A hollow, tapered column lifts the camera head of a patrol robot. This is its right half.

Datum: the head's axis where it meets the deck plate; x rearward, y right.
- Column inside: 172 (x) by 204 (y) at the foot, 138 by 168 at the top, 186.6 high.
- The left half meets it at y = 56 on the front face and y = −56 on the rear face, and is joined there for good, as is a 142 x 172 top plate.
- A foot bracket inside has M5 threads in the side wall at x = −34 and 56, 17 up.
- Side camera: 50 square body at x = 4, 89 up; its bezel takes two M3 screws, 108 apart along x.
- A grommet for a 20 mm hole sits on the front seam, 17 below the top.
- Load: 10 kg head, and a 100 N push 428 above the foot.
- Outdoors; 120 a year.

Strength asks for little. The push makes 43 N m at the foot, and a closed 2 mm box of this size has a section modulus of about 89,000 mm³, so the stress is near 0.5 MPa. The sheet is 2 mm 5052-H32 because it must be welded along its seams and hold clinch nuts.

One blank gives the side wall, most of the rear face and a narrow strip of the front. Two bends of 8 mm inside radius follow the taper, and the open shape comes off the brake freely.

The side wall has a 50.6 mm square window, with a 4.2 mm hole on each side for an M3 clinch nut, since nobody can reach a loose nut inside. Two 5.5 mm holes meet the foot bracket. The grommet's hole is cut half into this edge and half into the other, and closes when the halves are joined.

The model, in CadQuery:

```python
"""Right pedestal, drawn where it stands on the robot: the brief's datum lies at x = 239, y = 0, z = 480."""

import math
import cadquery as cq

CLEAR = {3: 3.4, 4: 4.5, 5: 5.5, 6: 6.6, 8: 9}
CLINCH = {3: (4.2, 6.3, 1.5), 5: (6.4, 8.7, 2), 6: (8.7, 11, 4)}  # hole, body, height
SKIN = 2
DECK_Z = 468
DECK_TOP = DECK_Z + SKIN
BEZEL_PITCH = 108
SCANNER_S = 50
TOP_T = 10
TOP_Z = DECK_TOP + TOP_T
PAN_X = 239
PEDESTAL_FOOT = (86, 102)
PEDESTAL_HEAD = (69, 84)
PEDESTAL_Z = 667
PEDESTAL_R = 8
PEDESTAL_SCREW_XS, PEDESTAL_SCREW_H, SIDE_SCANNER = (205, 295), 17, (243, 89)
FRONT_LEAD_Y = 56
GROMMET_HOLE = 20


def folded(rows, t, r):
    """A sheet folded on lines that need not be parallel. rows: its first edge, the folds and its last edge, on the inner face."""
    rows = [[cq.Vector(*p) for p in row] for row in rows]
    normals = [(b[0] - a[0]).cross(a[1] - a[0]).normalized() for a, b in zip(rows, rows[1:])]
    starts, ends, solids = [rows[0]], [], []
    for before, row, after, n0, n1 in zip(rows, rows[1:], rows[2:], normals, normals[1:]):
        axis, angle = (row[1] - row[0]).normalized(), n0.getAngle(n1)
        back, u0, u1 = r * math.tan(angle / 2), axis.cross(n0), axis.cross(n1)
        ends.append([p - (p - q) * (back / (p - q).dot(u0)) for p, q in zip(row, before)])
        starts.append([p + (q - p) * (back / (q - p).dot(u1)) for p, q in zip(row, after)])
        far = (row[1] - row[0]).Length
        cos, sin = math.cos(angle), math.sin(angle)
        cos_mid, sin_mid = math.cos(angle / 2), math.sin(angle / 2)
        bend = (
            cq.Workplane(cq.Plane(row[0] - u0 * back - n0 * r - axis * far, n0, axis))
            .moveTo(r, 0)
            .lineTo(r + t, 0)
            .threePointArc(((r + t) * cos_mid, (r + t) * sin_mid), ((r + t) * cos, (r + t) * sin))
            .lineTo(r * cos, r * sin)
            .threePointArc((r * cos_mid, r * sin_mid), (r, 0))
            .close()
            .extrude(3 * far)
        )
        for p, q, way in zip(ends[-1], starts[-1], (1, -1)):
            p, q = p + n0 * t, q + n1 * t
            across = (q - p).cross(n0 + n1)
            outward = across * (-way * across.dot(axis))
            bend = bend.cut(cq.Workplane(cq.Plane(p, q - p, outward)).rect(2 * far, 2 * far).extrude(2 * far))
        solids.append(bend.val())
    for a, b, n in zip(starts, [*ends, rows[-1]], normals):
        outline = cq.Wire.makePolygon([a[0], b[0], b[1], a[1]], close=True)
        solids.append(cq.Solid.extrudeLinear(outline, [], n * t))
    return cq.Workplane(obj=solids[0].fuse(*solids[1:], tol=1e-5).clean())


PEDESTAL_H = PEDESTAL_Z - 0.4 - TOP_Z


def on_pedestal(side, x, h, lift=SKIN):
    """On a side wall of the pedestal, h up from its foot."""
    normal = (0, side * PEDESTAL_H, PEDESTAL_FOOT[1] - PEDESTAL_HEAD[1])
    foot = cq.Plane((x, side * PEDESTAL_FOOT[1], TOP_Z), (1, 0, 0), normal)
    return cq.Workplane(foot).workplane(offset=lift).center(0, -side * h)


def seat_scanner(wall, side):
    """The window for a camera's body in a sheet, and the holes for its bezel's clinch nuts."""
    holes = on_pedestal(side, *SIDE_SCANNER).rarray(BEZEL_PITCH, 1, 2, 1).circle(CLINCH[3][0] / 2).extrude(-2 * SKIN)
    window = on_pedestal(side, *SIDE_SCANNER).rect(SCANNER_S + 0.6, SCANNER_S + 0.6).extrude(-2 * SKIN)
    return wall.cut(holes).cut(window)


side = 1

(a, b), (c, d), seam = PEDESTAL_FOOT, PEDESTAL_HEAD, side * FRONT_LEAD_Y
rows = [
    ((PAN_X + sx * a, low, TOP_Z), (PAN_X + sx * c, high, TOP_Z + PEDESTAL_H))
    for sx, low, high in (
        (side, -seam, -seam),
        (side, side * b, side * d),
        (-side, side * b, side * d),
        (-side, seam, seam),
    )
]
wall = folded(rows, SKIN, PEDESTAL_R)

for x in PEDESTAL_SCREW_XS:
    wall = wall.cut(on_pedestal(side, x, PEDESTAL_SCREW_H).circle(CLEAR[5] / 2).extrude(-2 * SKIN))

lead_hole = (
    cq.Workplane(cq.Plane((PAN_X - a, FRONT_LEAD_Y, TOP_Z), (0, -1, 0), (-PEDESTAL_H, 0, a - c)))
    .workplane(offset=SKIN)
    .center(0, PEDESTAL_H - 17)
    .circle(GROMMET_HOLE / 2)
    .extrude(-2 * SKIN)
)
wall = wall.cut(lead_hole)

result = seat_scanner(wall, side)
```
